The inside of a gripper finger has an open groove for a sensor lead, which needs a lid that objects can't catch on. Datum: the centre of the finger's hollow curve; z is up, y sideways.

- The finger's face has radius 44 mm from 55 degrees below the horizontal up to z = 0, then runs straight up.
- A seat 1.6 mm deep follows it from that angle to z = 13, across the finger's full width.
- The finger spans y = -26.5 to -2 below z = -21, then steps over to ±13.5 at z = 10. The step's corners have radii of 12 and 20 mm.
- The groove is 3 mm wide, at y = -6.
- M2 threads stand square to the curve at z = -22, y = -11.5 and -20.5.
- 100 a year, for dry indoor use.

Bent sheet would follow the curve, but it would have to be cut to the finger's sideways step as well, and matched by hand. Sintered PA12 gives curve and step at once, with no tool to pay for at 100 a year.

The lid is 1.6 mm thick, so it lies flush with the finger's inner face. Its sides follow the finger's edges. At the inner face I stop it 0.4 mm short of the seat's top and 0.3 mm short of its foot, so that the scatter of sintering, about 0.3 mm, can't make it bind. Gaps of 1.6 and 1.2 mm would leave two slots across the finger, 1.6 mm deep, and objects can catch in them.

The lid goes in along its screws, 30 degrees below the horizontal. Square ends would need gaps of 0.9 mm at the top and 0.7 mm at the foot to pass the seat's edges, so both ends slant along the screws instead, and the gaps widen only behind the face.

Two countersunk M2 screws hold it, square to the curve. Their heads are about 1.2 mm deep and sink fully, and the nearer one stays 1.8 mm clear of the groove.

The part in CadQuery (millimetres):

```python
"""Finger cover. x = 0 is the finger's back; the brief's datum lies at x = -53, z = 111."""

import math
import cadquery as cq

CLEAR = {1.6: 1.8, 2: 2.2, 3: 3.4, 4: 4.5, 5: 5.5, 6: 6.6}
SUNK_HEAD = {2: (4.48, 1.3), 3: (6.72, 2), 4: (8.96, 2.5), 5: (11.2, 3)}  # ISO 10642: head, key
COVER_T = 1.6
BOX_W = 62
FINGER_TOP = 158.5
FINGER_T = 9
FINGER_W = 27
FINGER_R = 44
FOOT_Z, TOE_Z, FOOT_L, FOOT_Y, DOGLEG = 59, 67, 69, (-26.5, -2), (90, 121)
COVER_ANGLE, COVER_TOP, FINGER_SCREW_Z, FINGER_SCREW_Y = 55, 124, 89, (-11.5, -20.5)


def countersunk(body, points, way, size, depth):
    head = SUNK_HEAD[size][0]
    holes = [cq.Solid.makeCylinder(CLEAR[size] / 2, depth, p, way) for p in points]
    sinks = [cq.Solid.makeCone(head / 2, size / 2, (head - size) / 2, p, way) for p in points]
    return body.cut(cq.Compound.makeCompound(holes)).cut(cq.Compound.makeCompound(sinks))


FINGER_CENTRE = (-FINGER_T - FINGER_R, TOE_Z + FINGER_R)  # x and z of the centre of the finger's hollow curve


def polar(r, angle):
    """x and z of a point around the centre of the finger's hollow curve."""
    a = math.radians(angle)
    return FINGER_CENTRE[0] + r * math.cos(a), FINGER_CENTRE[1] + r * math.sin(a)


def cover_section(gap):
    """Its ends slant along the screws, so that it goes straight in. The gap at the face is in mm at the top and in degrees at the foot."""
    way = finger_screws(0)[1]
    slant = math.degrees(math.atan2(way.z, way.x))
    outer_r = FINGER_R + COVER_T
    foot = gap - COVER_ANGLE
    outer_foot = slant + math.degrees(math.asin(FINGER_R * math.sin(math.radians(foot - slant)) / outer_r))
    top = COVER_TOP - gap
    return (
        cq.Workplane("XZ")
        .moveTo(*polar(FINGER_R, foot))
        .threePointArc(polar(FINGER_R, foot / 2), (-FINGER_T, FINGER_CENTRE[1]))
        .lineTo(-FINGER_T, top)
        .lineTo(COVER_T - FINGER_T, top + COVER_T * way.z / way.x)
        .lineTo(COVER_T - FINGER_T, FINGER_CENTRE[1])
        .threePointArc(polar(outer_r, outer_foot / 2), polar(outer_r, outer_foot))
        .close()
    )


def finger_dogleg():
    half = FINGER_W / 2
    dogleg = (
        cq.Workplane("YZ")
        .polyline([(FOOT_Y[0], FOOT_Z), (FOOT_Y[1], FOOT_Z), (FOOT_Y[1], DOGLEG[0]), (half, DOGLEG[1]), (half, FINGER_TOP),
                   (-half, FINGER_TOP), (-half, DOGLEG[1]), (FOOT_Y[0], DOGLEG[0])])
        .close()
        .extrude(-FOOT_L)
    )
    for y, z, r in ((FOOT_Y[1], DOGLEG[0], 12), (half, DOGLEG[1], 20), (-half, DOGLEG[1], 12), (FOOT_Y[0], DOGLEG[0], 20)):
        dogleg = dogleg.edges(cq.selectors.NearestToPointSelector((-FOOT_L / 2, y, z))).fillet(r)
    return dogleg


def finger_screws(deeper):
    """Places of the cover's screws on the curved face, and their way in."""
    rise = (FINGER_SCREW_Z - FINGER_CENTRE[1]) / FINGER_R
    way = cq.Vector(math.sqrt(1 - rise**2), 0, rise)
    return [cq.Vector(FINGER_CENTRE[0], y, FINGER_CENTRE[1]) + way * (FINGER_R + deeper) for y in FINGER_SCREW_Y], way


cover = cover_section(0.4).extrude(BOX_W, both=True).intersect(finger_dogleg())
cover = countersunk(cover, *finger_screws(0), 2, COVER_T + 0.2)

result = cover
```
